- Floor and frame of a toy launcher for foam discs, 43 mm across and 4 mm thick.
- Datum: the magazine's axis on the deck's top face. x toward the muzzle, y left, z up.
- Magazine: mouth 44.8 mm wide at z 5; screws at (−16, ±23) and (15.5, ±26.5), on seats at z 12.
- Roller: 2 mm axle at (33.5, 35), 10,000 rpm, in a bush 4 mm across and 3 mm long. A second bush sits in the base below.
- Idler: at (33.5, −26.5), bore 4.2 mm.
- Motor: 20.1 mm across, 15.1 mm over its flats, shaft down at (4.7, 36.2), geared to the roller's axle underneath.
- Pusher: 8 mm wide, slides under the deck for 31 mm; its pawl, 3.8 mm wide, reaches up behind the disc. 2 N.
- Base: 2.56 mm locating holes at (18.5, 48.8) and (46.5, 14), from z −12 to −14.
- Hand: screw seats at z −6.4, at (65, ±16.7) and (−30, ±18.5).
- Cover: stands on the deck's top face, with screws from above at (58, ±30.5), and holds the motor and the idler down.
- 40,000 a year.

Nearly everything that must line up is in this one ABS moulding. The motor's holder and the bush's seat share a tool, so their centre distance of 28.85 mm, on which the gears depend, doesn't vary with assembly. The bush is pressed in 0.06 mm tight from below. Two dowels of 2.5 mm reach into the base and line up its bush with this one.

The top is 2 mm thick over the gears. Guide walls leave 43.6 mm for a 43 mm disc. Toward the magazine they flare 0.3 mm wider on each side than its mouth, so a falling disc has no ledge to lodge on.

The idler turns only during a shot, so it gets a plain moulded post of 3.9 mm. Underneath, two walls 8.5 mm apart guide the pusher, and a slot 5.3 mm wide lets its pawl through. All of it draws straight up and down, without slides.

The model, in build123d:

```python
"""Deck. Here the magazine's axis is at x = -17 and the deck's top face at z = 74; the axes run as in the brief."""

import math
from build123d import *

WALL = 2.0
SLIM = math.tan(math.radians(0.6))
BOSS_R, PILOT_R, CLEAR_R, WELL_R = 3.0, 1.15, 1.6, 3.1  # for thread-forming screws of 2.9
DECK_SCREWS = [(x, side * y) for x, y in ((48, 16.7), (-47, 18.5)) for side in (-1, 1)]
COVER_SCREWS = [(41, -30.5), (41, 30.5)]
DECK, BASE_Z, DECK_SEAT, MAGAZINE_X, CHANNEL = 74, 60, 67.6, -17, 21.8
DECK_BOX = [(-42, -24, 2), (35.5, -24, 2), (35.5, 51.8, 17.5), (-28.3, 51.8, 16), (-28.3, 24), (-42, 24, 2)]
DECK_DOWELS, DOWEL_R = [(1.5, 48.8), (29.5, 14)], 1.25  # line up the roller's two bushes
BUSH_R = 2
BUSH_L = 3
BUSH_ZS = (60.8, 70.8)
AXLE_R = 1
NIP = 40
ROLLER_R = 15.5
IDLER_R = 6
ROLLER_X = 16.5
ROLLER_LOW = 74.8
ROLLER_TOP = 84.5
ROLLER_AT, IDLER_AT = (ROLLER_X, NIP / 2 + ROLLER_R - 0.5), (ROLLER_X, -NIP / 2 - IDLER_R - 0.5)
FAST_MODULE = 0.8
MOTOR_TEETH = 32
ROLLER_TEETH = 40
MOTOR_Y = 36.2
MOTOR_D = 20.1
MOTOR_FLATS = 15.1
MOTOR_AT = (ROLLER_X - math.sqrt((FAST_MODULE * (MOTOR_TEETH + ROLLER_TEETH) / 2 + 0.05) ** 2 - (MOTOR_Y - ROLLER_AT[1]) ** 2), MOTOR_Y)
MAGAZINE_POSTS, POST_TOP = [(x, side * y) for x, y in ((-33, 23), (-1.5, 26.5)) for side in (-1, 1)], 86
MAGAZINE_BORE = 21.8
MAGAZINE_FOOT = DECK + 5
MAGAZINE_TOP = 137.5
MAGAZINE_MOUTH = MAGAZINE_BORE + (MAGAZINE_TOP - MAGAZINE_FOOT) * SLIM  # the bore's radius at its foot
STROKE = 31
PUSHER_NOSE = -27
PUSHER_W = 8
PAWL_SLOT_END = -7.9


def join(*solids):
    add(list(solids))


def cut(*solids):
    add(list(solids), mode=Mode.SUBTRACT)


def pair(*solids):
    """Features and their mirror images on the other side of y = 0."""
    return [*solids, *(s.mirror(Plane.XZ) for s in solids)]


def rect(x0, x1, y0, y1, r=0):
    return [(x0, y0, r), (x1, y0, r), (x1, y1, r), (x0, y1, r)]


def polar(r, degrees, at=(0, 0)):
    return at[0] + r * math.cos(math.radians(degrees)), at[1] + r * math.sin(math.radians(degrees))


def corners(outline, z, inset, insets):
    """Start, end, centre and turn of each corner, moved inward by inset. A radius that any of the insets uses up is left sharp."""
    if sum(a[0] * b[1] - a[1] * b[0] for a, b in zip(outline, outline[1:] + outline[:1])) < 0:
        outline = outline[::-1]
    points, found = [Vector(p[0], p[1], z) for p in outline], []
    for k, point in enumerate(points):
        u, v = (point - points[k - 1]).normalized(), (points[(k + 1) % len(points)] - point).normalized()
        n, m = Vector(-u.Y, u.X), Vector(-v.Y, v.X)
        turn, r = math.atan2(u.cross(v).Z, u.dot(v)), (*outline[k], 0)[2]
        side, tip = math.copysign(1, turn), point + (n + m) * (inset / (1 + n.dot(m)))
        r = r - side * inset if r and all(r - side * d > 0.15 for d in insets) else 0
        run = r * math.tan(abs(turn) / 2)
        found.append((tip - u * run, tip + v * run, tip - u * run + n * (side * r), math.degrees(turn) if r else 0, v))
    for (_, end, _, _, v), (start, *_) in zip(found, found[1:] + found[:1]):
        assert (start - end).dot(v) > 1e-4, f"the side after {end} is used up"
    return [c[:4] for c in found]


def stack(outline, *levels):
    """An outline extruded through levels (z, inset): draft and chamfers in one feature, with true planes and cones."""
    rings, faces = [corners(outline, z, d, [d for _, d in levels]) for z, d in levels], []
    for low, high in zip(rings, rings[1:]):
        for k, (start, end, centre, turn) in enumerate(low):
            if turn:
                faces.append(Face.revolve(Edge.make_line(start, high[k][0]), abs(turn), Axis(centre, (0, 0, turn))))
            faces.append(Face(Wire.make_polygon([low[k - 1][1], start, high[k][0], high[k - 1][1]])))
    for ring in (rings[0], rings[-1]):
        edges = []
        for k, (start, end, centre, turn) in enumerate(ring):
            edges.append(Edge.make_line(ring[k - 1][1], start))
            if turn:
                edges.append(Edge.make_three_point_arc(start, centre + (start - centre).rotate(Axis.Z, turn / 2), end))
        faces.append(Face(Wire(edges)))
    return Solid(Shell(faces))


def block(outline, root, tip, edge=0, draft=SLIM, inset=0):
    """A pad or pocket that has its size at z = root and narrows toward z = tip, where its edge may be chamfered."""
    up, taper = math.copysign(1, tip - root), inset + (abs(tip - root) - edge) * draft
    return stack(outline, (root, inset), *([(tip - up * edge, taper)] if edge else []), (tip, taper + edge))


def along(section, x0, x1):
    """A section (y, z) extruded from x0 to x1."""
    return Plane.YZ * stack(section, (x0, 0), (x1, 0))


def turned(profile, at=(0, 0), start=0, angle=360):
    """A profile (r, z) revolved about the upright through at."""
    with BuildPart(mode=Mode.PRIVATE) as feature:
        with BuildSketch(Plane((*at, 0), x_dir=(*polar(1, start), 0), z_dir=(*polar(1, start - 90), 0))):
            Polygon(*profile, align=None)
        revolve(axis=Axis((*at, 0), (0, 0, 1)), revolution_arc=angle)
    return feature.solid()


def post(at, r, root, tip, edge=0):
    """A drafted boss, or the hole of a core pin, with radius r at its tip."""
    up = math.copysign(1, tip - root)
    return turned([(0, root), (r + abs(tip - root) * SLIM, root), *([(r, tip - up * edge)] if edge else []), (r - edge, tip), (0, tip)], at)


def pin(at, r, root, tip, edge=0):
    """A straight pin or hole, with a lead-in at its tip."""
    up = math.copysign(1, tip - root)
    return turned([(0, root), (r, root), *([(r, tip - up * edge)] if edge else []), (r - edge, tip), (0, tip)], at)


def pilot(at, mouth, floor, r=PILOT_R):
    """The hole of a thread-forming screw, with its lead-in."""
    way = math.copysign(1, floor - mouth)
    return turned([(0, mouth), (r + 0.35, mouth), (r, mouth + way * 0.5), (r - abs(floor - mouth) * SLIM, floor), (0, floor)], at)


def motor_outline(grow, root, tip):
    flats = MOTOR_FLATS / 2 + grow
    r = MOTOR_D / 2 + grow - abs(tip - root) * SLIM
    return post(MOTOR_AT, r, root, tip) & block(rect(MOTOR_AT[0] - flats, MOTOR_AT[0] + flats, 0, 60), root, tip)


def bush_seat(mouth, floor):
    """Takes a bush 0.06 tight, with a lead-in and a shoulder; the axle passes the shoulder freely."""
    way, r = math.copysign(1, floor - mouth), BUSH_R - 0.03
    return turned([(0, mouth), (r + 0.3, mouth), (r, mouth + 0.3 * way), (r, floor), (0, floor)], ROLLER_AT), pin(ROLLER_AT, AXLE_R + 0.35, mouth, floor + 3 * way)


under, foot, guide, way = DECK - WALL, BASE_Z + WALL, MAGAZINE_FOOT - 0.2, PUSHER_W / 2 + 0.25
magazine = (MAGAZINE_X, 0)
case = block(DECK_BOX, DECK, foot, inset=-0.05) - block(rect(-32, 37, ROLLER_AT[1] - 2, 60), foot - 2, under)  # on the left the deck base's wall closes it
with BuildPart() as deck:
    join(block(rect(-52, 58, -23.95, 23.95, 5), DECK, under - 1), case, *(post(at, BOSS_R + 0.3, DECK, DECK - 9.5) for at in COVER_SCREWS),
         *(block(rect(at[0] - 2.8, at[0] + 2.8, 0, at[1]), DECK, under) for at in COVER_SCREWS), post(IDLER_AT, IDLER_R - 0.1, DECK, under - 1.5),
         *(post(at, BOSS_R + 0.2, DECK, under) for at in MAGAZINE_POSTS))
    cut(block(DECK_BOX, foot - 1, under, inset=1.5))
    # guide walls, the raised corner, posts and the motor's holder
    # (the guides open toward the top wider than the magazine's mouth, so that no disc can lodge on them)
    flare = [(CHANNEL, DECK - 1), (MAGAZINE_MOUTH + 1.5, DECK - 1), (MAGAZINE_MOUTH + 1.4, guide), (MAGAZINE_MOUTH + 0.3, guide), (CHANNEL + 0.05, DECK + 1)]
    join(*pair(turned(flare, magazine, 118, 53), along(flare, -23, -4) & block(rect(-22, -5, 15, 30), DECK - 1, guide)),
         block(rect(24, 46, -CHANNEL - 1.4, -CHANNEL), DECK - 1, DECK + 8), block(rect(33, 46, CHANNEL, CHANNEL + 1.4), DECK - 1, DECK + 8),
         *pair(block(rect(45, 53, CHANNEL + 0.02, CHANNEL + 1.38), DECK - 1, DECK + 5)),
         block(rect(-51.8, -34, 3.2, 23.6, 3), DECK - 1, DECK + 2.2) - post(magazine, MAGAZINE_MOUTH + 0.4, 80, 70),
         *(post(at, BOSS_R, DECK - 1, POST_TOP) for at in MAGAZINE_POSTS), motor_outline(1.5, DECK - 1, DECK + 15),
         pin(IDLER_AT, 3.4, DECK - 1, ROLLER_LOW - 0.1), post(IDLER_AT, 1.95, DECK, ROLLER_TOP + 1, 0.3), pin(ROLLER_AT, BUSH_R + 1.9, BUSH_ZS[1], ROLLER_LOW - 0.3),
         *(post(at, 2.2, under + 0.5, foot) for at in DECK_DOWELS), *(pin(at, DOWEL_R, foot + 0.5, BASE_Z - 0.5, 0.4) for at in DECK_DOWELS))
    # screw sockets and the pusher's channel
    join(*(post(at, WELL_R + 1.3, DECK - 0.5, DECK_SEAT) for at in DECK_SCREWS), block(rect(-49, PUSHER_NOSE + STROKE + 2, -way - 1.5, way + 1.5), under + 0.5, foot))
    cut(block(rect(-56, PUSHER_NOSE + STROKE + 3, -way - 0.1, way + 0.1), foot - 0.1, under), block(rect(-56, PAWL_SLOT_END, -2.75, 2.75), 82, 70),
        *(post(at, WELL_R, 80, DECK_SEAT + WALL) for at in DECK_SCREWS), *(pin(at, CLEAR_R, 60, 72) for at in DECK_SCREWS),
        motor_outline(0.22, DECK + 15.5, DECK), pin(MOTOR_AT, 3.1, 70, 76), *bush_seat(BUSH_ZS[1], BUSH_ZS[1] + BUSH_L), post(IDLER_AT, 0.7, 90, under + 1),
        *(pilot(at, POST_TOP, DECK + 0.5) for at in MAGAZINE_POSTS), *(pilot(at, DECK, DECK - 8) for at in COVER_SCREWS))

result = deck.part
```
